Fixed beside a drill cradle, this bracket guides a vertical 5 mm stud and backs up the spring that presses a plate onto the drill. From a datum on the stud's axis at the deck, the spring, 10.5 mm across, seats 33 mm up, and two M3 screws come up through the 3 mm deck 13.5 and 25 mm to the far side and 1.5 mm forward; the plate reaches 6.7 mm to each side, 25.5 mm back and 19 mm forward, travels between 1 and 16 mm above the deck, and must not turn. The spring pushes up with as much as 34 N, and the yearly need is 4,000.

The bracket has to reach over the drill from one side and leave the other open for loading. A 3 mm wall stands 7 mm from the stud's axis, so the plate passes it with 0.3 mm to spare and can't turn. A wing carries this wall 19 mm back, for a long hold on the plate.

The head runs from 33 to 43 mm above the deck. That gives the stud a bore 10 mm long, drilled to 5.1 mm. The spring's 34 N acts 8.5 mm from the middle of the wall: 34 × 8.5 / (11.5 × 3² / 6) = 17 MPa, even without the gusset behind it.

The foot is 5.5 mm thick, enough for M3 threads. Aluminium A380 is die-cast with a core pin for the bore, then drilled, tapped and painted.

The part in FreeCAD (millimetres):

```python
"""Upright."""

import math

import FreeCAD as App
import Part
from FreeCAD import Vector

EASE = 0.8  # inside corners of castings and mouldings
HALF = 7
UPRIGHT_Y, HEAD_Z, UPRIGHT_FOOT, UPRIGHT_SCREWS = (7, 10, 29), (33, 43), 5.5, [(1.5, 13.5), (1.5, 25)]
WING_X, WING_Z, GUSSET_X, BROW_X, BROW_Z = -19, (18, 29), -3, (4.5, 9), 37.5

(low, top), (face, back, heel) = HEAD_Z, UPRIGHT_Y


def polygon(points):
    return Part.Face(Part.makePolygon(points + points[:1]))


def prism(points, depth):
    """A convex (x, z) polygon at the back plane, extruded towards -y; it narrows by the draft angle."""
    inset = abs(depth) * math.tan(math.radians(1.5))
    near = [Vector(x, back, z) for x, z in points]
    # inward normals of the sides, for points that run counterclockwise in x and z
    normals = [
        Vector(a.z - b.z, 0, b.x - a.x).normalize() for a, b in zip(near, near[1:] + near[:1])
    ]
    far = []
    for i, point in enumerate(near):
        m, n = normals[i - 1], normals[i]
        far.append(point + (m + n) * (inset / (1 + m.dot(n))) + Vector(0, -depth, 0))
    sides = [polygon([near[i - 1], near[i], far[i], far[i - 1]]) for i in range(len(near))]
    return Part.makeSolid(Part.makeShell([polygon(near), polygon(far)] + sides))


def pad(xs, zs, depth):
    return prism([(xs[0], zs[0]), (xs[1], zs[0]), (xs[1], zs[1]), (xs[0], zs[1])], depth)


# foot and gusset, with the gusset sloping down to the heel
foot = pad((-HALF, HALF), (-1, UPRIGHT_FOOT), back - heel).fuse(
    pad((-HALF, GUSSET_X), (-1, top), back - heel)
)
slope = polygon(
    [Vector(-10, back + 1, top), Vector(-10, heel, UPRIGHT_FOOT), Vector(-10, heel, top)]
).extrude(Vector(20, 0, 0))
below = Part.makeBox(60, 80, 5, Vector(-30, -40, -5))
foot = foot.cut(slope).cut(below)

# upright plate: column, leaning side and wing, their sloping edges run on into the column
wing_slope = (WING_Z[1] - WING_Z[0]) / (-HALF - WING_X)
lean = (HALF - BROW_X[0]) / (low - UPRIGHT_FOOT)
leg_top = low + 5.5
wing_end = -1
plate = pad((-HALF, BROW_X[0]), (0, top), back - face).multiFuse(
    [
        prism(
            [
                (-HALF, 0),
                (HALF, 0),
                (HALF, UPRIGHT_FOOT),
                (BROW_X[0] - lean * (leg_top - low), leg_top),
                (-HALF, leg_top),
            ],
            back - face,
        ),
        prism(
            [
                (WING_X, 0),
                (wing_end, 0),
                (wing_end, WING_Z[0] + wing_slope * (wing_end - WING_X)),
                (WING_X, WING_Z[0]),
            ],
            back - face,
        ),
    ]
)

# head with its brow
head = pad((-HALF, BROW_X[0]), (low, top), back + 5).fuse(
    pad((-HALF, BROW_X[1]), (BROW_Z, top), back + 5)
)

# coring in the back of the head: a square core with four drafted sides and conical corners
middle = (low + top) / 2
core = 5 / 2 - 1.5
narrowing = (back - 5) * math.tan(math.radians(4))
profile = polygon(
    [
        Vector(core, back, middle + core),
        Vector(core + 1.5, back, middle + core),
        Vector(core + 1.5 - narrowing, 5, middle + core),
        Vector(core, 5, middle + core),
    ]
)
side = profile.extrude(Vector(0, 0, -2 * core))
corner = profile.revolve(Vector(core, back, middle + core), Vector(0, -1, 0), 90)
pieces = []
for angle in (0, 90, 180, 270):
    for piece in (side, corner):
        pieces.append(piece.rotated(Vector(0, back, middle), Vector(0, 1, 0), angle))
coring = Part.makeBox(2 * core, back - 5, 2 * core, Vector(-core, 5, middle - core))
coring = coring.multiFuse(pieces).removeSplitter().Solids[0]
floor = min(coring.Faces, key=lambda f: f.CenterOfMass.y)
coring = coring.makeFillet(EASE, floor.Edges)

stud_hole = Part.makeCylinder(5.1 / 2, 13, Vector(0, 0, top - 13))
screw_holes = [
    Part.makeCylinder(3 / 2, UPRIGHT_FOOT + 1.25, Vector(x, y, 0)) for x, y in UPRIGHT_SCREWS
]

result = foot.multiFuse([plate, head]).removeSplitter().cut(coring).cut(stud_hole)
for screw_hole in screw_holes:
    result = result.cut(screw_hole)
result = result.removeSplitter()
Part.show(result)
```
